The plastic tray of a garden cart hinges on two steel rails, one bolt a side. The rail must turn freely on a fully tightened bolt, and the plastic must not be crushed. I want one bush for this.

Datum: the outer face of the boss on the tray's wall, on the hinge axis; positive is into the tray.
- The wall has a 14 mm hole and is 4.4 mm thick on the axis. Its inner face leans 1°, so the steel washer on it touches at one edge and lies at +4.6 mm.
- An M8 carriage bolt comes outward through the washer. Its square neck, 8 mm across flats, stands 2.5 mm out of the washer towards you.
- The rail is 2.5 mm thick with a 17.5 mm hole, and its inner face is at -0.5 mm. It turns 77°.
- An M8 lock nut closes the joint from outside.

Each hinge carries up to 500 N across the axis, in rain and soil. That makes 200,000 bushes a year.

The bush has three steps, each for one neighbour. A 13.7 mm spigot, 4.6 mm long, passes through the wall and lands on the steel washer, so the bolt's force runs through steel and the plastic is only held between washer and shoulder. The load on the wall is 500/(13.7 × 4.4) = 8.3 MPa.

The middle step is 17 mm across and 3.5 mm long. The 2.5 mm rail turns on it with 1 mm of end play, however tight the nut is. A flange, 22 mm across and 2 mm thick, keeps the rail on and gives the nut its seat.

The bore is 8.5 mm. At the inner end it opens to 11.5 mm for a depth of 3 mm, because the bolt's neck measures 11.3 mm over its corners.

At this number the bush is cold headed from C10C wire and pierced, then zinc plated, which adds little to the running fit.

The part in OpenSCAD (millimetres):

```openscad
// Hinge bush. From its shoulder on the tray's boss. The bolt draws its spigot onto the large washer,
// with the wall between the two; the rail turns on its middle step.

$fn = 96;

FLOOR_Z = 290;
WALL_BOLT_Z = 307;
PLAY = 0.5;
PIVOT_HOLE = 8.5;
WALL = 3.5;
DRAFT = 1;
NOSE_X = 74;
FLOOR_HALF = 170;
SEAT_W = 24;
BOSS_HOLE = 14;
BOSS_Y = FLOOR_HALF + 1.2;
SHEET = 2.5;
RAIL_Y = BOSS_Y + PLAY;
BUSH_SPIGOT = BOSS_HOLE - 0.3;
BUSH_D = 17;
BUSH_FLANGE = 22;
BUSH_LIP = 2;
BUSH_RECESS = 11.5;  // clears the bolt's neck
BUSH_RECESS_L = 3;

WALL_X = NOSE_X + (WALL_BOLT_Z - FLOOR_Z) * tan(DRAFT);
BOSS_L = BOSS_Y - (FLOOR_HALF + WALL_X - NOSE_X) + WALL + SEAT_W / 2 * tan(DRAFT);  // to the large washer on the leaning wall
BUSH_L = RAIL_Y + SHEET + PLAY - BOSS_Y + BUSH_LIP;
BUSH_OUTSIDE = [
    [BUSH_FLANGE / 2, -BUSH_L],
    [BUSH_FLANGE / 2, BUSH_LIP - BUSH_L],
    [BUSH_D / 2, BUSH_LIP - BUSH_L],
    [BUSH_D / 2, 0],
    [BUSH_SPIGOT / 2, 0],
    [BUSH_SPIGOT / 2, BOSS_L],
    [BUSH_RECESS / 2, BOSS_L],
    [BUSH_RECESS / 2, BOSS_L - BUSH_RECESS_L]
];
profile = concat(
    [[PIVOT_HOLE / 2, -BUSH_L]],
    BUSH_OUTSIDE,
    [[PIVOT_HOLE / 2, BOSS_L - BUSH_RECESS_L]]
);

rotate_extrude() polygon(profile);
```
